Legs of thin sheet swing close beside the body of our walking toy, and without a guide they would lean inward and catch on screw heads. Design the guide they rub against. There are eight in a kit, so 160,000 a year.

It mounts on the outer face of a 2.5 mm thick side plate, 11.9 mm from the toy's centre plane, in a level slot 7.9 mm long and 2.75 high. Slots lie 18.5 mm above and below the leg's pivot level. Screw heads on the plate stand 1.2 mm proud.

The leg is 2.5 mm thick. Caps on the outside stop it at 18.4 mm from the centre plane, and it should have about 0.7 mm of free play between guide and cap. It sweeps to and fro along the guide up to 1.5 times a second and must never hook on its ends. Nothing may stick out inside the plate. Fitted by hand, indoors, dry.

The free play fixes the height: 18.4 - 11.9 - 2.5 - 0.7 = 3.3 mm. That also keeps the leg about 2 mm clear of the screw heads.

Standing the sheet edge-on to the leg lets the laser cut that height exactly, whatever the sheet's thickness. So the strip is a narrow profile in 2.5 mm plywood, painted, that lies level in its slot.

It is 27 mm long, which gives the leg a wide bearing against twisting about the vertical. Both ends are fully rounded, so the leg's edge rides on and doesn't catch.

A tab 8 mm long goes into the 7.9 mm slot and holds by its cut ends. It is 2.3 mm deep, and its corners are chamfered 0.4 mm so that it starts easily by hand.

That depth comes from the plywood, which runs from 2.3 to 2.7 mm as bought. In a 2.3 mm plate a tab of 2.5 mm would stick out 0.2 mm on the inside, where nothing may; this one ends flush there, and 0.4 mm short of the inside in a 2.7 mm plate.

CAD program (build123d, mm):

```python
"""Rubbing strip, drawn flat: y = 0 is the outer face of the side plate, and +y points to the leg."""

from build123d import *

T = 2.5  # plywood, 2.3 to 2.7 as bought
LEAD_IN = 0.4  # chamfer on the tab's corners
STRIP_H = 3.3
TAB_L = 8
TAB_DEPTH = T - 0.2  # flush with the inside of the thinnest plate
STRIP_L = 27


def add_tab(length, width):
    """A rectangle with a lead-in at each corner."""
    x, y = length / 2, width / 2
    half = [(x, y - LEAD_IN), (x - LEAD_IN, y), (LEAD_IN - x, y), (-x, y - LEAD_IN)]
    Polygon(*half, *[(-u, -v) for u, v in half], align=None)


with BuildPart() as strip:
    with BuildSketch():
        with Locations((0, STRIP_H / 2)):
            SlotOverall(STRIP_L, STRIP_H)
        add_tab(TAB_L, 2 * TAB_DEPTH)
    extrude(amount=T)

result = strip.part
```
